Under the nose of a toy drone, a camera housing of less than 4 g tilts by hand from level to 65° down, and this part carries it, 200,000 a year. From the middle of the tilt axis, the flat mounting face is 9.4 mm up, with 1.7 mm screws at x ±7, 11.2 mm behind; the two-part housing closes round the axis, is 18.4 mm wide and 10.6 mm high, reaches 7.5 mm ahead and 4.8 mm behind, and has a 3.16 mm bore in each side, 1.7 mm deep. A ridge on its rear half stands 6.66 mm above the axis and swings within a radius of 7.9 mm; an O-ring of 3 × 1.2 mm at each side has to be squeezed to 1 mm to hold the angle, and a 10 g landing adds 0.4 N.

Because the housing closes round its axis, the bracket can be one stiff piece that never has to spring open. It is an ABS moulding: a 1.3 mm plate with two cheeks and a 3 mm pin on each.

The cheeks stand 10.2 mm from the middle, which leaves 1 mm beside the housing for the squeezed ring. The pins enter the bores by 1.6 mm. The plate's underside is 8.1 mm above the axis, just clear of the swinging ridge.

A 12 mm wide rib hangs from the plate, 4.9 mm ahead of the axis. The housing's top meets its foot when level, and the ridge meets its corner at 65°.

The pins lie across the mould's opening. Two steel prongs come down through the plate to form their tops, and two slides form the cheeks and the round knobs outside. The cheeks and knobs are cored out to avoid thick sections, but the cheeks' pockets end 2.8 mm above the axis. Below that, a plain cheek would be solid round its knob, 3.4 mm thick against the plate's 1.3 mm, and would sink and cool slowly. So the cheek's outer face round the knob is set back by 1.7 mm, from 1.6 mm above the axis downward, which leaves 1.7 mm; the slides form this step.

CAD program (FreeCAD, mm):

```python
"""Camera bracket, placed as in the drone: the middle of the tilt axis is at TILT, ahead is -y and z points up."""

import math
import FreeCAD as App
import Part
from FreeCAD import Vector

STOUT = 1.2
DRAFT = 1.0
RIB_DRAFT = 0.6
SHUT_OFF = 3.5  # the lean of a notch's sides, along which the halves of the mould close on each other
BODY_CLEAR = 1.9
CHIN = 29.4  # underside of the frame's nose plate
STOP_GAP = 0.03
NOSE_SCREW = (7, -47.3)
TILT = (0, -58.5, 20)
CAM_W = 18.4
CAM_H = 10.6
CHEEK, CHEEK_R, CHEEK_BEVEL, KNOB_D, KNOB_X, PIN_D = (10.2, 13.6), 6, 1.3, 5.8, 17.3, 3
BRACKET_PLATE = 1.3
CHEEK_STEP = 1.7  # how far a cheek's outer face is set back round its knob


def tan(degrees):
    return math.tan(math.radians(degrees))


def oblong(x0, x1, y0, y1, z):
    return Part.makePolygon([Vector(x0, y0, z), Vector(x1, y0, z), Vector(x1, y1, z), Vector(x0, y1, z), Vector(x0, y0, z)])


def rib(x0, x1, y0, y1, root, tip, draft=RIB_DRAFT):
    """A rib of these sizes at its tip, thicker toward its root."""
    lean = abs(root - tip) * tan(draft)
    return Part.makeLoft([oblong(x0, x1, y0, y1, tip), oblong(x0 - lean, x1 + lean, y0 - lean, y1 + lean, root)], True, True)


def split(shape, at, normal):
    """What lies on the side of a plane that its normal points to, within 50 mm of the point."""
    waste = Part.makeBox(100, 100, 100, Vector(-50, -50, -100))
    waste.Placement = App.Placement(at, App.Rotation(Vector(0, 0, 1), normal))
    return shape.cut(waste)


def pair(shape):
    """A feature of the left side, and its mirror image."""
    return [shape, shape.mirror(Vector(0, 0, 0), Vector(1, 0, 0))]


STOP_RIB = (-4.9, CAM_H / 2 + STOP_GAP)  # the corner of the bracket's stop, from the tilt axis in y and z


def bracket_prongs():
    """The cores that come down through the plate to form the tops of the pins."""
    prong = rib(CAM_W / 2 - 1.8, CHEEK[1], TILT[1] - PIN_D / 2 - 0.1, TILT[1] + PIN_D / 2 + 0.1, CHIN + 1, TILT[2], SHUT_OFF)
    return pair(split(prong, Vector(CHEEK[0] + 0.2, *TILT[1:]), Vector(-1, 0, tan(RIB_DRAFT))))


def bracket_pockets():
    """They core the cheeks out, from the hidden side."""
    return pair(rib(CHEEK[0] + 1.35, CHEEK[1] - 1.1, TILT[1] - CHEEK_R + 1.8, TILT[1] + CHEEK_R - 1.8, CHIN + 1, TILT[2] + 2.8))


def bracket_step():
    """What the slide takes off a cheek's outer face under the pocket, so that it stays thin round the knob."""
    x, z = CHEEK[1] - CHEEK_STEP, TILT[2] + 1.6
    profile = [(x, z), (x, z - 8), (x + 2, z - 8), (x + 2, z + 2 * tan(DRAFT)), (x, z)]
    return Part.Face(Part.makePolygon([Vector(u, TILT[1] - 7, w) for u, w in profile])).extrude(Vector(0, 14, 0))


def bracket_knob():
    _, y, z = TILT
    r = KNOB_D / 2 + 0.16
    length = KNOB_X - CHEEK[1] + CHEEK_STEP + 0.5
    knob = Part.makeCone(r, r - length * tan(2), length, Vector(KNOB_X - length, y, z), Vector(1, 0, 0))
    return knob.makeFillet(0.4, [e for e in knob.Edges if e.CenterOfMass.x > KNOB_X - 0.01])


def bracket_hollow():
    return Part.makeCone(1.7, 1.55, KNOB_X - CHEEK[0] - 0.9, Vector(KNOB_X + 0.5, *TILT[1:]), Vector(-1, 0, 0))


_, y, z = TILT
under = CHIN - BRACKET_PLATE

x = CHEEK[0] - 0.2
arc = Part.Arc(Vector(x, y - CHEEK_R, z), Vector(x, y, z - CHEEK_R), Vector(x, y + CHEEK_R, z)).toShape()
sides = Part.makePolygon([
    Vector(x, y + CHEEK_R, z),
    Vector(x, y + CHEEK_R + 0.2, CHIN),
    Vector(x, y - CHEEK_R - 0.2, CHIN),
    Vector(x, y - CHEEK_R, z),
])
cheek = Part.Face(Part.Wire([arc, *sides.Edges]))

side = cheek.extrude(Vector(CHEEK[1] - CHEEK[0] + 0.2, 0, 0))
side = side.makeChamfer(
    CHEEK_BEVEL,
    [e for e in side.Edges if e.CenterOfMass.x > CHEEK[1] - 0.01 and e.CenterOfMass.z < CHIN - 0.1],
)
side = split(side, Vector(CHEEK[0], y, z), Vector(1, 0, tan(DRAFT)))
side = side.cut(bracket_step())
side = side.fuse(bracket_knob()).removeSplitter()

y0, y1 = y - CHEEK_R - 0.2, NOSE_SCREW[1] + 3
bracket = Part.makeBox(2 * (CHEEK[0] + 0.6), y1 - y0, BRACKET_PLATE, Vector(-CHEEK[0] - 0.6, y0, under))
bracket = bracket.makeFillet(1, [e for e in bracket.Edges if abs(e.CenterOfMass.z - under - BRACKET_PLATE / 2) < 0.01])
bracket = bracket.multiFuse(pair(side)).removeSplitter()
screw_hole = Part.makeCylinder(BODY_CLEAR / 2, BRACKET_PLATE, Vector(*NOSE_SCREW, under))
bracket = bracket.cut([*bracket_prongs(), *bracket_pockets(), *pair(bracket_hollow()), *pair(screw_hole)])
pin = Part.makeCylinder(PIN_D / 2, CHEEK[0] - CAM_W / 2 + 2.1, Vector(CAM_W / 2 - 1.6, y, z), Vector(1, 0, 0))
stop = rib(-6, 6, y + STOP_RIB[0] - STOUT, y + STOP_RIB[0], under + 0.2, z + STOP_RIB[1])
bracket = bracket.multiFuse([*pair(pin), stop]).removeSplitter()

result = bracket
Part.show(result)
```
